Please design the wall base of a pull-out work lamp; 3,000 a year, dry indoor use, in view.

Datum is the centre of the base, x downward on the wall. In front sits a round steel cup with a 101 mm flange, held by three 4 mm screws at (34.5, 6.1), (-22.5, 26.8) and (-12, -32.9); they reach 14 mm into the base. Behind, an 8.5 mm house cable arrives from the wall or from the +y side. It must be clipped and joined to a terminal strip 24 x 17 mm and 13 mm high, with three 2.3 mm wires going on into the cup at (6, -16). The clip's screw sits 12 mm beside the cable's centre line, and the strip's two screws are 8 mm apart. A 17 mm wide, 2 mm thick hanging tab lies flush in the back at the top edge, reaching 36 mm in, with 3 mm screws 16 and 28 mm from that edge.

The arm puts about 11 N m on the wall fixing. The pier is 150 mm wide.

Wood takes the cup's screws directly and looks right on show, so this is a beech board, 148 x 128 x 21 mm, routed and finished with a walnut stain. The width leaves 11 mm of pier on each side.

Four countersunk 4.5 mm holes at x ±55, y ±47 take the wall screws. They are 72 mm from the centre, so the heads stay clear of the 50.5 mm flange radius. Over 110 mm of height, 11 N m is about 100 N shared by two screws.

The back has a pocket of 32 x 66 mm, 14 mm deep, which holds the 13 mm terminal strip and leaves a 7 mm floor. An 11 mm groove runs from it to the side for the surface cable, and an 8 mm hole takes the three wires forward. The cup's pilot holes are 2.8 mm and 17 mm deep; all three lie outside the pocket, in full wood. A 2 mm rebate sinks the tab. Three blind 5 mm holes sit along one edge.

CAD program (CadQuery, mm):

```python
"""Block, lying on its back: z = 0 is the face on the wall, and x runs down the wall."""

from math import cos, radians, sin
import cadquery as cq

PLATE = 2
BLOCK_L, BLOCK_W, BLOCK_H, BLOCK_CORNER, BLOCK_EDGE = 148, 128, 21, 3, 1
FIX_X, FIX_Y, FIX_D, FIX_SINK = 55, 47, 4.5, 9  # countersunk holes for the wall screws
SPARE_YS, SPARE_D, SPARE_DEEP = (-37, -16, 14), 5, 10  # spare holes in the front, along the lower edge
HANGER_W = 17
HANGER_IN = 36
HANGER_SCREWS = (16, 28)  # from the block's end
REBATE_L, REBATE_W, REBATE_R = HANGER_IN + 2, HANGER_W + 1, 3.5
PILOT, PILOT_DEEP, SMALL_PILOT, STRIP_PILOT, SMALL_DEEP = 2.8, 17, 2, 1.6, 13
POCKET_AT, POCKET_W, POCKET_L, POCKET_DEEP, POCKET_R = (6, 12), 32, 66, 14, 6
GROOVE_W = 11
CLIP_AT = (2, 33)
CLIP_REACH = 12
STRIP_AT = (6, 2)
STRIP_PITCH = 8
FEED_AT, FEED_D = (6, -16), 8  # the lamp's three wires come down through the pocket's floor
CLIP_SCREW, STRIP_SCREWS = (CLIP_AT[0] + CLIP_REACH, CLIP_AT[1]), [(STRIP_AT[0] + s * STRIP_PITCH / 2, STRIP_AT[1]) for s in (-1, 1)]
CUP_SCREW_R, CUP_SCREW_AT = 35, 10  # three screws, evenly spaced from this angle
CUP_ANGLES = [CUP_SCREW_AT + a for a in (0, 120, 240)]
CUP_SCREWS = [(CUP_SCREW_R * cos(radians(a)), CUP_SCREW_R * sin(radians(a))) for a in CUP_ANGLES]

block = (
    cq.Workplane("XY")
    .box(BLOCK_L, BLOCK_W, BLOCK_H, centered=(True, True, False))
    .edges("|Z").fillet(BLOCK_CORNER)
    .faces(">Z").chamfer(BLOCK_EDGE)
    .faces(">Z").workplane(origin=(0, 0, BLOCK_H))
    .rarray(2 * FIX_X, 2 * FIX_Y, 2, 2).cskHole(FIX_D, FIX_SINK, 90)
    .pushPoints([(FIX_X, y) for y in SPARE_YS]).hole(SPARE_D, SPARE_DEEP)
    .pushPoints([FEED_AT]).hole(FEED_D)
    .pushPoints(CUP_SCREWS + [CLIP_SCREW]).hole(PILOT, PILOT_DEEP)
    .pushPoints(STRIP_SCREWS).hole(STRIP_PILOT)
)

# pocket for the terminals, and groove to the far edge
pocket = (
    cq.Workplane("XY", origin=(*POCKET_AT, 0))
    .box(POCKET_W, POCKET_L, POCKET_DEEP, centered=(True, True, False))
    .edges("|Z").fillet(POCKET_R)
)
groove = (
    cq.Workplane("XY", origin=(*CLIP_AT, 0))
    .box(GROOVE_W, BLOCK_W / 2, POCKET_DEEP, centered=(True, False, False))
)

# rebate for the hanger
rebate = (
    cq.Workplane("XY", origin=(-BLOCK_L / 2, 0, 0))
    .box(2 * REBATE_L, REBATE_W, PLATE, centered=(True, True, False))
    .edges("|Z").fillet(REBATE_R)
)
hanger_pilots = (
    cq.Workplane("XY")
    .pushPoints([(x - BLOCK_L / 2, 0) for x in HANGER_SCREWS])
    .circle(SMALL_PILOT / 2)
    .extrude(SMALL_DEEP)
)

result = block.cut(pocket.union(groove)).cut(rebate).cut(hanger_pilots)
```
